Three cables, 30, 15 and 8 mm thick, hang in loops inside a lifting column, one loop within another, and this piece holds their fixed ends. Depths count back from the column's middle. The loops share an upright plane 68 mm from the side wall; their moving ends are 36 mm in front of the middle, 16 behind and 50 behind, in order of thickness. The cables are held in M40, M25 and M16 glands, 50, 33 and 20 mm across flats. A level rib, 35 mm wide, runs along the wall with two M8 threads at 250 and 170 mm, 22 mm from the wall. The column's back is at 300 mm. The hanging cables weigh about 50 N. One per machine makes 30 a year.

A flat plate on top of the rib does the job, reaching out past it to the loops' plane. With some 50 N to carry, 5 mm of S235 is ample, and no fold is needed.

The thickest cable wants the widest loop, so its gland sits furthest back, at 251 mm: 287 mm from its moving end, or a bend radius of almost five cable diameters. The others follow at 199 and 165 mm. These spacings, 52 and 34 mm, just let the gland hexagons' corners pass each other, which takes 48 and 31 mm.

The outline is 140 × 90 mm. It reaches the corners of the M40 gland at the back and stays 20 mm off the column's back plate. Below, that gland's nut clears the rib's edge by 4 mm. Laser cutting gives the outline and all five holes at once; zinc plating follows.

The model, in build123d:

```python
"""Cable anchor. Carries the fixed end of the cable loop.

The origin is in the column's middle, level with the rib's top; x runs forward, and the side wall is at y = 190.
"""

from build123d import *

CLEAR = {5: 5.5, 6: 6.6, 8: 9.0, 10: 11.0, 12: 13.5, 14: 15.5, 16: 17.5, 20: 22.0}
GLAND_PLAY = 0.5
HALF_DEPTH = 320
PLATE_T = 20
INSIDE_X = HALF_DEPTH - PLATE_T
HALF_WIDTH, SIDE_T = 200, 10
INSIDE_Y = HALF_WIDTH - SIDE_T
RIB_HOLES = [(x, 22) for x in (50, 130)]
ARM_Y = 122
LOOP_FIXED = (-251, -199, -165)
ANCHOR_T, ANCHOR_L, ANCHOR_W, ANCHOR_AT = 5, 140, 90, (-210, 135)
WELD_CABLE = 30  # 300 mm2, fine-stranded, in rubber for 90 C
GLANDS = {40: (WELD_CABLE, 50, 46), 25: (15, 33, 34), 16: (8, 20, 24)}  # thread: cable, across flats, high
ANCHOR_SCREWS = [(x - INSIDE_X, INSIDE_Y - y) for x, y in RIB_HOLES]


def holes(d, points, z=0, depth=None):
    with Locations(*[(x, y, z) for x, y in points]):
        Hole(d / 2, depth)


with BuildPart() as anchor:
    with BuildSketch():
        with Locations(ANCHOR_AT):
            RectangleRounded(ANCHOR_L, ANCHOR_W, 8)
    extrude(amount=ANCHOR_T)
    for x, thread in zip(LOOP_FIXED, GLANDS):
        holes(thread + GLAND_PLAY, [(x, ARM_Y)])
    holes(CLEAR[8], ANCHOR_SCREWS)

result = anchor.part
```
